A thumb-sized camera on a drone's nose tilts by hand from level to 60° down. Its housing has two halves that are cemented together; this is the rear one. The datum is the tilt axis, which lies in the joint plane. Sizes are in mm.

- Front half at the joint: 16 wide, 11 high, corners of radius 4.5, cavity 13.6 wide. It has its own half of each trunnion.
- Trunnions run in 4.7 bores that end at 11.1 each side. A rubber ring, 3 inside and 1 thick, sits at 10.2 each side.
- The camera module's back is 1 behind the axis and must be kept from moving back.
- A flat cable, 6.6 x 0.3, leaves rearward about 2.3 below the axis.
- The bay around it is 16.6 wide, with its roof 6.1 above the axis and its rear wall 8.2 behind.
- Two fixed posts at 4.5 each side of the middle, 6.6 behind the axis, end 0.8 below it. They set level; the roof sets 60°.
- 100,000 a year.

The back must swing close under a roof, so its shell is turned about the tilt axis at a radius of 5.5 mm. It keeps the same 0.6 mm from the roof at every angle. It is moulded in ABS, which cements well, with 1.2 mm walls.

Half of each trunnion is moulded on. It is 4.5 mm across as a journal, then steps to 3 mm where the rubber ring sits. The ring has 0.85 mm of room for its 1 mm cord, and that squeeze holds the angle.

Two lugs reach 6.58 mm behind the axis and are 1.6 mm thick. At level they rest on the posts. At 60° their tips stand 6.58 x sin 60° + 0.8 x cos 60° = 6.1 mm up and meet the roof, so one pair of lugs gives both stops.

A post inside ends at the module's back. The cable leaves by a slot 7.4 mm wide. Two small tongues line up the halves sideways only: up and down they can still slip about 0.7 mm either way, and the journals have just 0.2 mm of play in their bores. So the halves must be cemented in a nest with slots 4.6 mm wide, which keep the two halves of each journal in line to 0.1 mm.

CAD program (build123d, mm):

```python
"""Camera back. The origin is on the tilt axis, midway between the trunnions: x runs along the axis, +y points down and +z forward, along the line of sight.
CAMERA_Z and BAY_TOP are the heights of the axis and the bay's roof in the drone."""

from functools import cache
from math import cos, radians, sin, tan
from build123d import *

WALL = 1.2
DRAFT = 1.0
FINE_DRAFT = 0.7
PLAY = 0.2
CAMERA_Z = 17.6
CAMERA_W = 16
CAMERA_H = 11
CAMERA_R = 4.5
TILT = 60
BAY_TOP = 23.7
SEAT_D = 4.7
SEAT_END = 11
RING_ID, RING_CORD, RING_X = 3, 1, 10.2
LUG_X, LUG_W, LUG_T = 4.5, 1.4, 1.6
FLAT_CABLE_W = 6.6
LUG_L = (BAY_TOP - CAMERA_Z - LUG_T / 2 * cos(radians(TILT))) / sin(radians(TILT))
SENSOR_BACK = -1
UP = (Align.CENTER, Align.CENTER, Align.MIN)
CUT = Mode.SUBTRACT


def pad(sketch, start, end, draft=DRAFT, mode=Mode.ADD, blend=0):
    with BuildPart() as feature:
        extrude(sketch, amount=abs(end - start), dir=(0, 0, 1), taper=draft)
        if blend:
            fillet(feature.edges().group_by(Axis.Z)[-1], blend)
        if end < start:
            mirror(about=Plane.XY, mode=Mode.REPLACE)
    add(feature.part.moved(Pos(0, 0, start)), mode=mode)


def peg(d, start, end, draft=FINE_DRAFT, mode=Mode.ADD):
    height = abs(end - start)
    radii = (d / 2, d / 2 - height * tan(radians(draft)))[::1 if end > start else -1]
    with Locations((0, 0, min(start, end))):
        if draft:
            Cone(*radii, height, align=UP, mode=mode)
        else:
            Cylinder(d / 2, height, align=UP, mode=mode)


def oblong(x0, x1, y0, y1, r=0):
    with BuildSketch() as outline:
        with Locations(((x0 + x1) / 2, (y0 + y1) / 2)):
            if r:
                RectangleRounded(abs(x1 - x0), abs(y1 - y0), r)
            else:
                Rectangle(abs(x1 - x0), abs(y1 - y0))
    return outline.sketch


def camera_outline(inset):
    return oblong(inset - CAMERA_W / 2, CAMERA_W / 2 - inset, inset - CAMERA_H / 2, CAMERA_H / 2 - inset, CAMERA_R - inset)


def half_trunnions(side):
    """A journal and a seat for the friction ring on each side."""
    journal, step = (SEAT_D - PLAY) / 2, RING_X - RING_CORD / 2 - 0.1
    with BuildPart() as trunnions:
        with BuildSketch():
            Polygon((0, 0), (SEAT_END, 0), (SEAT_END, RING_ID / 2 - 0.2), (SEAT_END - 0.2, RING_ID / 2), (step, RING_ID / 2), (step, journal), (0, journal), align=None)
            mirror(about=Plane.YZ)
        revolve(axis=Axis.X, revolution_arc=180 * side)
    return trunnions.part


def camera_dome(inset):
    with BuildPart() as dome:
        with BuildSketch():
            add(camera_outline(inset))
            split(bisect_by=Plane.XZ, keep=Keep.BOTTOM)
        revolve(axis=Axis.X, revolution_arc=-180)
    return dome.part


def cable_slot():
    with BuildPart() as slot:
        pad(oblong(-FLAT_CABLE_W / 2 - 0.4, FLAT_CABLE_W / 2 + 0.4, 1.8, 2.8), -2, -CAMERA_H / 2 - 0.5, FINE_DRAFT)
    return slot.part


@cache
def make_camera_back():
    inside = CAMERA_W / 2 - WALL
    with BuildPart() as back:
        add(camera_dome(0))
        add(half_trunnions(-1))
        for x in (LUG_X, -LUG_X):  # lugs that end the tilt
            pad(oblong(x - LUG_W / 2, x + LUG_W / 2, -LUG_T / 2, LUG_T / 2), -4, -LUG_L, 0)
        add(camera_dome(WALL), mode=CUT)
        peg(2.2, WALL - CAMERA_H / 2 - 0.3, SENSOR_BACK)
        add(cable_slot(), mode=CUT)
        for side in (1, -1):  # tongues that enter the front half
            pad(oblong(side * (inside - 1.1), side * (inside + 0.2), -0.9, 0.9), -3.6, 0, 0)
            pad(oblong(side * (inside - 1.1), side * (inside - 0.08), -0.9, 0.9), 0, 1, 0)
    return back.part


result = make_camera_back()
```
